Design the horizontal plate that ties together the pivots of a harvester head's lower knives, its feed arms and its tilt cylinders. Origin: middle of the stem bed, x right, y rear.

- Pins: 40 mm at (±215, 55), each with 59 kN sideways; 50 mm at (±325, 0).
- The back wall's front face is y = 350; the wall is 8 mm thick, ends at x = ±320 and has slots 60 mm wide at x = ±200.
- Tilt cylinders push down with 87 kN each at x = ±440, y = 339, through brackets on this plate. The frame's side walls end at x = ±320. Upright gussets support the plate from below at y = 343 to 358, out to x = ±470.
- Hoses pass down at (±226, 215), in bundles up to 90 × 120 mm.
- Stems lie in front of y = 0, centred on x = 0; they are round and up to 640 mm thick.
- 300 a year, outdoors.

All these forces meet in one plane, so a single S355 plate takes them: 20 mm thick, 956 mm wide, laser-cut. A knife pin then presses on its hole with 59,000 / (40 × 20) = 74 MPa. Pin holes are bored after the frame is welded, so that they line up with the other decks.

The wings for the tilt cylinders reach x = ±478. Alone they would fail: 87 kN × 120 mm on a root 150 mm wide and 20 thick gives about 1,050 MPa. They therefore work as the flange of the gussets and brackets, and run back to y = 440 to give the brackets a long foot.

Tenons 60 mm wide and 8 deep set the plate in the back wall before welding. Two windows of 100 × 130 mm pass the hoses, with 30 mm corners; a third, 220 × 160, opens the middle. The front edge curves back to y = 0 between the arm pivots, so a round stem can touch it only in the middle.

The model, in CadQuery:

```python
"""Lower deck."""

import cadquery as cq

SIDES = (-1, 1)  # left, right
DECK_T = 20
BACK_Y, BACK_T = 350, 8
REAR_Y = BACK_Y + BACK_T
FRAME_X = 320
TENON_X, TENON_W = 200, 60  # the decks are tenoned into the back wall
LARGE_PIN, SMALL_PIN = 50, 40
LOWER_PIVOT = (215, 55)
ARM_X = 325
DECK_FRONT = [(120, 0, 300), (310, -62, 50)]
LOWER_DECK_SIDE = [(382, -45, 45), (382, 40, 40), (FRAME_X, 125, 40), (FRAME_X, 200, 15)]
LOWER_DECK_WING = [(478, 226, 8), (478, 440, 10), (FRAME_X + 2, 440, 10), (FRAME_X + 2, BACK_Y)]
LOWER_DECK_WINDOW = (220, 160, 30, [(0, 235)])
LOWER_HOSE_WAYS = (100, 130, 30, [(s * 226, 215) for s in SIDES])


def both(points):
    """The points and their mirror images across x = 0, in the order of an outline."""
    return [*points, *[(-p[0], *p[1:]) for p in reversed(points) if p[0]]]


def plate(points, thickness):
    """A plate through corners (x, y) or (x, y, radius)."""
    body = cq.Workplane("XY").polyline([p[:2] for p in points]).close().extrude(thickness)
    for x, y, radius in (p for p in points if len(p) > 2):
        body = body.edges(cq.selectors.NearestToPointSelector((x, y, thickness / 2))).fillet(radius)
    return body


def windows(width, height, radius, points):
    """Cutters for round-cornered openings along z."""
    return (
        cq.Workplane("XY")
        .pushPoints(points)
        .rect(width, height)
        .extrude(DECK_T)
        .edges("|Z")
        .fillet(radius)
    )


def tenons():
    return [(TENON_X + TENON_W / 2, BACK_Y), (TENON_X + TENON_W / 2, REAR_Y), (TENON_X - TENON_W / 2, REAR_Y),
            (TENON_X - TENON_W / 2, BACK_Y)]


deck = (
    plate(both([*DECK_FRONT, *LOWER_DECK_SIDE, *LOWER_DECK_WING, *tenons()]), DECK_T)
    .pushPoints(both([(ARM_X, 0)]))
    .circle(LARGE_PIN / 2)
    .cutThruAll()
    .pushPoints(both([LOWER_PIVOT]))
    .circle(SMALL_PIN / 2)
    .cutThruAll()
    .cut(windows(*LOWER_DECK_WINDOW))
    .cut(windows(*LOWER_HOSE_WAYS))  # hose ways
)

result = deck
```
